The rear wall of a changeover switch's drive box closes the gear room, joins the frame to a switch deck and a mounting bracket, and earths it; 3,000 a year, for indoor cabinets. From the main shaft's axis and the wall's back, in mm, M5 pillars stand at x −36.5 and 76, y −68 and 80; M5 bracket screws at x 52, y 65 and −45 hold against the handle's 40 N m; the deck's back lies 32 forward, with M5 tie rods at x −63, y 62 and −42; a 6 mm idler spigot at (29.3, 41.8) pushes with 0.5 kN; and two microswitches take M2 screws at (±27.5, −11.6) and (±24.1, −20.5). A cover and a tray rest on it at y 89 and −78.5, each with M4 screws at x 10.5 and 55.5, 12 forward, and an M6 earth lug joins below at x 33, also 12 forward.

One sheet has to reach four planes: the wall, the deck's back 32 mm forward, and the seats of cover and tray. Laser cutting and folding 2.5 mm DC01 does this without a die. Zinc plating, unlike paint, lets the earth lug make contact.

The left edge is folded into a step 120 mm high, whose outer flange lies against the deck and takes the tie rods. At top and bottom, flanges 65 mm wide stand 20 mm forward. Their holes are for clinch nuts, because 2.5 mm of steel would hold only 2.5 / 0.7 = 3.6 turns of an M4 thread.

The bracket screws are 110 mm apart, so if they alone resist the handle, each takes 40 / 0.11 = 364 N. The idler's hole is reamed, since it sets the gears' centre distance; its pressure is 500 / (6 × 2.5) = 33 MPa. Three pairs of small slots take cable ties for the switch leads.

The part in build123d (millimetres):

```python
"""Drive base."""

from math import cos, radians, sin, tan
from build123d import *

EDGE = 0.3
CLEAR = {3: 3.2, 4: 4.5, 5: 5.5, 6: 6.6}  # ISO 273 clearance holes
PLATE = 2.5  # brackets and frame plates
SKIN = 1.5  # drive covers
DECK_LEFT = -43
DECK_RIGHT = 245
REAR = 48  # depth of the back of deck I
ROD_X = (-36.5, 238.5)
ROD_Y = 52
RODS = [(x, s * ROD_Y) for x in ROD_X for s in (1, -1)]
SUPPORT_WIDTH = 20
SUPPORT_X = (DECK_LEFT, DECK_RIGHT - SUPPORT_WIDTH)
FLANGE_HALF = 60


def polar(radius, angle, centre=(0, 0)):
    return (centre[0] + radius * cos(radians(angle)), centre[1] + radius * sin(radians(angle)))


SHAFT_X, SHAFT_Y = 301.5, -10
THROW = 60  # degrees from 0 to I or II
BOX_LEFT = -45.5
BOX_BOTTOM = -80
BOX_TOP = 92
BOX_BACK = 16
FRAME = (-42.5, 82, -75, 87)  # left, right, bottom, top of the frame plates
PILLARS = [(x, y) for x in (-36.5, 76) for y in (-68, 80)]
PILLAR_HOLE = 5.3
BRACKET_SCREWS = [(52, s * 55 - SHAFT_Y) for s in (1, -1)]
REAR_SCREWS = [(10.5, 28), (55.5, 28)]  # X and depth
FLANGE_MARGIN = 10  # beside a cover screw
REAR_FLANGES = (BOX_TOP - 2 * SKIN, BOX_BOTTOM + SKIN)  # the drive base's faces under the cover's dimples and on the tray
CLINCH_M4, CLINCH_M6 = 5.4, 8.7  # holes for the clinch nuts
EARTH = (33, 28)
TIE_SLOT, TIE_BRIDGE = (2.5, 4), 4  # for cable ties
BASE_TIES = [(73, 25, 0), (25, -47, 90), (-25, -47, 90)]  # X, Y and turn
SLOW_MODULE, WHEEL_TEETH, IDLER_PINION_TEETH = 1.5, 51, 17
IDLER_ANGLE = 55
IDLER = polar(SLOW_MODULE * (WHEEL_TEETH + IDLER_PINION_TEETH) / 2, IDLER_ANGLE)
SPIGOT = 6
CAM = 17
SWITCH_HOLES = [(s * 4.75, -7.3) for s in (1, -1)]
SWITCH_GAP, SWITCH_OFFSET = 5.5, 6  # from the body's top to the cam's base circle, and from its middle to the lever's nose
PARK_ANGLE = 270
PARK_LEAD = 9.5  # from the parked lobe to each switch, which opens early, as the motor takes 30 ms to brake


def outline(corners, plane=Plane.XY):
    """A sketch through corners (x, y), or (x, y, radius) where they are rounded."""
    if sum(a[0] * b[1] - b[0] * a[1] for a, b in zip(corners, corners[1:] + corners[:1])) < 0:
        corners = corners[::-1]
    turns = []
    for before, corner, after in zip(corners[-1:] + corners, corners, corners[1:] + corners[:1]):
        point, radius = Vector(corner[:2]), sum(corner[2:])
        back, on = (Vector(before[:2]) - point).normalized(), (Vector(after[:2]) - point).normalized()
        half = radians(back.get_angle(on)) / 2
        crown = point + (back + on).normalized() * (radius / sin(half) - radius) if radius else point
        turns.append([point + back * radius / tan(half), crown, point + on * radius / tan(half)] if radius else [point])
    edges = []
    for turn, following in zip(turns, turns[1:] + turns[:1]):
        if len(turn) > 1:
            edges.append(Edge.make_three_point_arc(*turn))
        if (following[0] - turn[-1]).length > 1e-6:
            edges.append(Edge.make_line(turn[-1], following[0]))
    with BuildSketch(plane) as sketch:
        add(Face(Wire(edges)))
    return sketch.sketch


def oblong(x0, x1, y0, y1, radius=0):
    return [(x0, y0, radius), (x1, y0, radius), (x1, y1, radius), (x0, y1, radius)]


def folded(path, thickness, radius=None):
    """The section of sheet whose middle follows a path with square bends."""
    ways = [(Vector(b) - Vector(a)).normalized() for a, b in zip(path, path[1:])]
    sides = {1: [], -1: []}
    for k, point in enumerate(path):
        near = ways[max(k - 1, 0):k + 1]
        turn = near[0].cross(near[-1]).Z
        for side, corners in sides.items():
            corner = Vector(point) + sum((Vector(-w.Y, w.X) for w in near), Vector()) * side * thickness / 2
            bend = (radius or thickness) + (thickness if turn * side < 0 else 0)
            corners.append((corner.X, corner.Y, bend if turn else 0))
    return sides[1] + sides[-1][::-1]


def prism(corners, start, end, plane=Plane.XY, mode=Mode.ADD):
    extrude(outline(corners, plane.offset(start)), amount=end - start, dir=plane.z_dir, mode=mode)


def cut(corners, start, end, plane=Plane.XY):
    prism(corners, start, end, plane, Mode.SUBTRACT)


def boss(diameter, start, end, spots=((0, 0),), plane=Plane.XY, draft=0, mode=Mode.ADD):
    """Round bodies along the plane's normal, which narrow from start to end by the draft."""
    length = abs(end - start)
    places = [plane.location * Pos(x, y, (start + end) / 2) * Rot(180 * (end < start), 0, 0) for x, y in spots]
    with Locations(*places):
        if draft:
            Cone(diameter / 2, diameter / 2 - length * tan(radians(draft)), length, mode=mode)
        else:
            Cylinder(diameter / 2, length, mode=mode)


def bore(diameter, start, end, spots=((0, 0),), plane=Plane.XY, draft=0):
    boss(diameter, start, end, spots, plane, draft, Mode.SUBTRACT)


def seat(diameter, mouth, end, spots=((0, 0),)):
    """A reamed hole with a chamfered mouth."""
    bore(diameter, mouth, end, spots)
    bore(diameter + 2 * EDGE, mouth, mouth + (1 if end > mouth else -1), spots, draft=45)


def round_cam(angle, hand=1, back=False):
    """Where a microswitch stands on a plate, with its lever's nose toward the shaft from that angle; with hand -1 it lies turned over."""
    return Rot(0, 0, angle + 90) * Rot(0, 180 * back, 0) * Pos(-hand * SWITCH_OFFSET, -CAM - SWITCH_GAP)


PARK_SWITCHES = [Pos(0, 0, PLATE) * round_cam(PARK_ANGLE + s * (THROW + PARK_LEAD), s) for s in (1, -1)]
RIGHT_RODS = [(x - SHAFT_X, y - SHAFT_Y) for x, y in RODS[2:]]


def switch_holes(places):
    bore(2, 0, PLATE, [tuple((place * Pos(*hole)).position)[:2] for place in places for hole in SWITCH_HOLES])


def tie_bridges(ties):
    with Locations(*[Pos(x, y, PLATE / 2) * Rot(0, 0, turn) for x, y, turn in ties]):
        with GridLocations(TIE_BRIDGE + TIE_SLOT[0], 0, 2, 1):
            Box(*TIE_SLOT, PLATE, mode=Mode.SUBTRACT)


def frame_plate():
    prism(oblong(*FRAME, 3), 0, PLATE)
    bore(PILLAR_HOLE, 0, PLATE, PILLARS)


def flange(left, right, level, reach):
    """A flange folded from a frame plate's upper or lower edge between two reliefs; level is the middle of its thickness."""
    way = 1 if level > 0 else -1
    root = level - way * 2.5 * PLATE
    cut(oblong(left - PLATE, right + PLATE, root, level + way * 20, 1), 0, PLATE)
    prism(folded([(root, PLATE / 2), (level, PLATE / 2), (level, reach)], PLATE), left, right, Plane.YZ)


def cover_screw_holes(spots, level, depth, diameter):
    """Holes in what lies at the box's top or bottom."""
    way = 1 if level > 0 else -1
    bore(diameter, -level, way * 7 - level, [(x, z - depth) for x, z in spots], Plane.XZ)


step, web = REAR - BOX_BACK, BOX_LEFT - 5
with BuildPart() as part:
    frame_plate()
    # The step under the rear deck
    path = [(FRAME[0], PLATE / 2), (web, PLATE / 2), (web, step - PLATE / 2), (SUPPORT_X[1] - SHAFT_X, step - PLATE / 2)]
    prism(folded(path, PLATE), SHAFT_Y - FLANGE_HALF, SHAFT_Y + FLANGE_HALF, Plane.XZ)
    bore(CLEAR[5], step - PLATE, step, RIGHT_RODS)
    for level, way in zip(REAR_FLANGES, (1, -1)):
        flange(REAR_SCREWS[0][0] - FLANGE_MARGIN, REAR_SCREWS[1][0] + FLANGE_MARGIN, level - way * PLATE / 2, 20)
        cover_screw_holes(REAR_SCREWS, level, BOX_BACK, CLINCH_M4)
    bore(CLINCH_M6, -BOX_BOTTOM, -BOX_BOTTOM - 5, [(EARTH[0], EARTH[1] - BOX_BACK)], Plane.XZ)
    bore(CLEAR[5], 0, PLATE, BRACKET_SCREWS)
    seat(SPIGOT, PLATE, 0, [IDLER])
    switch_holes(PARK_SWITCHES)
    tie_bridges(BASE_TIES)

result = part.part
```
